- Connects a reducer's output to the hollow robot link that it turns. Torque 34 N m at peak; tilting moment 20 N m.
- Datum: a ledge in the link, z = 0, shoulder axis as origin, x towards the elbow. The link's wall round it has a 68 mm radius.
- M3 threads in the ledge: at radius 65, at ±75, ±110 and ±145 degrees; and at x = 74, y = ±22.
- Reducer output: 54 mm across, face at z = 0.7, twelve M3 threads on a 40 mm circle, one on x. Its still housing ends at z = -0.3. A fast 24 mm shaft ends at z = 1.7.
- A tube liner's 29.9 mm flange, 1 mm thick, sits here with its underside at z = 2.2. From it a 4 mm tube runs along x.
- The lid lies at z = 7.7; its 6.6 mm pillars reach the ledge at radius 64.5, ±128 degrees.
- 240 a year.

Output and ledge lie almost level, with 7.7 mm up to the lid. A flat plate across both is the shortest path for the torque. I mill it from 6061 aluminium, 5.2 mm thick, which leaves 2.5 mm for screw heads.

A recess 0.7 mm deep centres it on the output, and its rim fits the link's wall with 0.04 mm all round. The underside clears the still housing by 0.3 mm. A 26 mm hole clears the fast shaft.

The tube's groove is 7 mm wide and 2 mm deep, so the tube stands 0.5 mm under the lid. It runs over one of the output's twelve threads, so eleven countersunk screws hold: 34 / 0.02 / 11 = 155 N each. Eight screws join the link, at 65 mm or more: at most 65 N each.

A 30 mm recess takes the liner's flange, and two open notches let the lid's pillars through.

The part in OpenSCAD (millimetres):

```openscad
// Bridge. Joins the reducer's output to the lower link; the vacuum tube lies in its groove.
// The link's ledge, z = 0 in the brief, lies at z = 71.3 here.

$fn = 96;
eps = 0.01;

function polar(r, angles) = [for (a = angles) r * [cos(a), sin(a)]];

CLEAR_3 = 3.4;
PILOT_PLAY = 0.04;
R_GEAR_FACE = 20;
R_GEAR_SHAFT = 24;
R_GEAR_OUT_D = 54;
R_GEAR_OUT_PCD = 40;
GEAR_PILOT = 0.7;  // an output stands 1 proud of its housing: 0.3 stays as running clearance; its own chamfer leads it in, and countersunk screws clock it
LINER_FLANGE = [30, 1];  // diameter, thickness
LOWER_R = 70;
RIM = 2;
GEAR_SEAT = 52;
BRIDGE_T = 5.2;
LEDGE = GEAR_SEAT + R_GEAR_FACE - GEAR_PILOT;
BRIDGE_POSTS = [[74, -22], [74, 22]];
BRIDGE_SCREWS = concat(polar(65, [-145, -110, -75, 75, 110, 145]), BRIDGE_POSTS);
LOWER_LID_SCREWS = polar(64.5, [-128, 128]);  // at the lid's pillars that meet this plate
LID_BOSS = 6.6;
TUBE_D = 4;
TUBE_SLOT = 7;

TUBE_BED = LEDGE + BRIDGE_T - TUBE_D / 2;
LINER_SEAT = TUBE_BED - LINER_FLANGE[1];
R_OUTPUT_SCREWS = polar(R_GEAR_OUT_PCD / 2, [30:30:330]);

top = LEDGE + BRIDGE_T;
r = LOWER_R - RIM - PILOT_PLAY;

module pad(low, high) {
    translate([0, 0, low])
        linear_extrude(high - low)
            children();
}

// Holes right through the plate
module drill(places, d) {
    for (p = places)
        translate([p[0], p[1], LEDGE - eps])
            cylinder(h = BRIDGE_T + 2 * eps, d = d);
}

// For an ISO 10642 head, 2.24 x the thread; its sides slope at 45 degrees.
module countersink(places, size, clear) {
    drill(places, clear);
    for (p = places)
        translate([p[0], p[1], top - 0.62 * size])
            cylinder(h = 0.62 * size + eps, r1 = size / 2, r2 = 1.12 * size + eps);
}

// A round-ended band from a to b
module stroke(a, b, width) {
    hull()
        for (p = [a, b])
            translate(p) circle(d = width);
}

module outline() {
    hull() {
        circle(r, $fn = 288);
        for (p = BRIDGE_POSTS)
            translate(p) circle(8);
    }
}

difference() {
    pad(LEDGE, top) outline();

    // Output pilot, shaft and liner flange
    pad(LEDGE - eps, LEDGE + GEAR_PILOT) circle(d = R_GEAR_OUT_D + PILOT_PLAY, $fn = 192);
    drill([[0, 0]], R_GEAR_SHAFT + 2);
    pad(LINER_SEAT, top + eps) circle(d = LINER_FLANGE[0]);

    // Tube groove
    pad(TUBE_BED, top + eps)
        translate([0, -TUBE_SLOT / 2]) square([90, TUBE_SLOT]);

    // Room for the lid's pillars
    for (p = LOWER_LID_SCREWS)
        pad(LEDGE - eps, top + eps) stroke(p, 2 * p, LID_BOSS + 1);

    drill(BRIDGE_SCREWS, CLEAR_3);
    countersink(R_OUTPUT_SCREWS, 3, CLEAR_3);
}
```
